In a pipetting head, a motor screw runs beside the plunger, and a small piece has to carry the motion across. The two axes are parallel, 13.5 mm apart.

The plunger ends in an M3 stud, 5.8 mm of thread. The screw's nut is a plain brass ring, 6 mm outside and 9 long. The piece pushes and pulls with up to 23 N. It moves in a window 84 mm high in the metal head, must travel at least 70 mm there, and needs a firm stop at each end. The window's far wall is 20 mm from the plunger's axis. Neighbouring heads leave 8.8 mm of thickness.

The plunger is part of a circuit that senses liquid, so it mustn't touch the head or the screw electrically. Indoor use, 800 a year.

The link must be stiff, thin and insulating. PPS-GF40 is all three, and it holds its size in damp air. I mill it from a block: a round-ended bar 22.1 mm long, 8.6 wide and 11 high.

The width leaves 0.1 mm a side within the 8.8. The height sets the stroke: 84 - 11 = 73 mm. The flat ends serve as the stops, so no extra pieces are needed.

One hole is tapped M3 for the plunger. The other is 6.05 mm, and the nut is bonded in with a thin, even film. The 11 mm height covers the nut's 9 mm.

The weakest place is beside the nut, where 1.3 mm of wall stands on each side. Even the whole offset moment, 23 N × 13.5 mm = 310 N mm, on 2.55 × 11² / 6 = 51 mm³ gives 6 MPa, which is low for this material.

CAD program (CadQuery, mm):

```python
"""Plunger yoke."""

import cadquery as cq

GLUE_GAP = 0.05
SCREW_X = 13.5
YOKE_H = 11
NUT_SEAT = 6 + GLUE_GAP


def make_plunger_yoke():
    return (
        cq.Workplane("XY")
        .moveTo(SCREW_X / 2, 0)
        .slot2D(SCREW_X + 8.6, 8.6)
        .moveTo(0, 0)
        .circle(3 / 2)
        .moveTo(SCREW_X, 0)
        .circle(NUT_SEAT / 2)
        .extrude(YOKE_H)
    )


result = make_plunger_yoke()
```
